Cooling air for a slope mower enters a sheet-metal tower through windows, one of them in each flat, upright side wall, and each needs a screen that stops stalks over 4 mm thick. From its lower front corner, the window's corners lie at (0, 0), (134, 0), (185, 164) and (12, 133) mm, rearward and up, with 4 mm radii; at least 15 mm of flat wall surrounds it outside. A reversing fan blows chaff back out through it, rain and branches strike it, and 600 are needed a year.

The screen should pass as much air as it can, stop 4 mm stalks, and let the reversed air throw off what has settled. Long slots do this better than round holes, as they leave fewer edges for chaff to hook on.

I cut them by laser in 1.5 mm DC01 sheet: 3.2 mm wide at 7 mm steps, which, less bridges and ends, opens 41% of the slotted field, or 37% of the window. The bars between are 3.8 mm wide. Slots are split so that none is longer than 91 mm, with 4 mm bridges, because longer bars would bend under a branch.

The outline follows the window 12 mm outside its edge. That flat rim is bonded to the wall, so there are no screws to rust or shake loose. The slots start at least 4 mm inside the window's edge, clear of adhesive.

The blank is flat and symmetrical through its thickness, so the same piece turned over fits the opposite wall. Powder coating follows.

The model, in FreeCAD:

```python
"""Tower side grille. From its own lower front corner, taken sharp, x runs rearward and y down; the window's lower front corner is at (13.1, -12)."""

import math
import FreeCAD as App
import Part
from FreeCAD import Vector

GRILLE_T = 1.5
GRILLE_LAP = 12
SLOT_W = 3.2
SLOT_STEP = 7
SLOT_L = 95


def outline(corners):
    """A flat face through corners (u, v, radius), each rounded."""
    points, runs = [Vector(u, v, 0) for u, v, _ in corners], []
    for k, (p, (_, _, r)) in enumerate(zip(points, corners)):
        a, b = (points[k - 1] - p).normalize(), (points[(k + 1) % len(points)] - p).normalize()
        half = a.getAngle(b) / 2
        runs.append([p + a * (r / math.tan(half)), p + (a + b).normalize() * (r / math.sin(half) - r), p + b * (r / math.tan(half))])
    edges = []
    for run, following in zip(runs, runs[1:] + runs[:1]):
        edges += [Part.Arc(*run).toShape(), Part.makeLine(run[-1], following[0])]
    return Part.Face(Part.Wire(edges))


def inset(points, distance):
    """A convex outline with each edge moved inward by a distance."""
    middle, lines = sum(points, Vector()) / len(points), []
    for a, b in zip(points, points[1:] + points[:1]):
        along = (b - a).normalize()
        inward = (middle - a - along * (middle - a).dot(along)).normalize()
        lines.append((a + inward * distance, along, inward))
    return [p + u * ((q - p).dot(n) / u.dot(n)) for (p, u, _), (q, _, n) in zip(lines[-1:] + lines[:-1], lines)]


def spans(points, v0, v1):
    """From where to where a convex outline covers the band from v0 to v1."""
    def cut(v):
        us = [a.x + (b.x - a.x) * (v - a.y) / (b.y - a.y) for a, b in zip(points, points[1:] + points[:1]) if (a.y - v) * (b.y - v) < 0]
        return (min(us), max(us)) if us else (1, -1)
    return max(cut(v0)[0], cut(v1)[0]), min(cut(v0)[1], cut(v1)[1])


TOWER_GRILLE = [(1606, 843, 5), (1762, 843, 5), (1822, 1034, 8), (1620, 998, 12)]  # x, z and radius on the tower


def grille(corners):
    field, slots = inset([Vector(u, v, 0) for u, v, _ in corners], GRILLE_LAP + 4), []
    v0, v1 = min(q.y for q in field), max(q.y for q in field)
    rows = int((v1 - v0 - SLOT_W - 1) // SLOT_STEP) + 1
    for v in (v0 + (v1 - v0 - SLOT_W - (rows - 1) * SLOT_STEP) / 2 + k * SLOT_STEP for k in range(rows)):
        low, high = spans(field, v, v + SLOT_W)
        low, high = (low + 8, high - 8) if min(v - v0, v1 - v) < 2 * SLOT_STEP else (low, high)
        count = math.ceil((high - low) / SLOT_L) if high - low > 15 else 0
        slots += [Part.makeBox((high - low) / count - 4, SLOT_W, GRILLE_T, Vector(low + (high - low) * k / count + 2, v, 0)) for k in range(count)]
    return outline(corners).extrude(Vector(0, 0, GRILLE_T)).cut(slots)


front, bottom, _ = TOWER_GRILLE[0]
result = grille([(x - front, bottom - z, r) for x, z, r in TOWER_GRILLE])
Part.show(result)
```
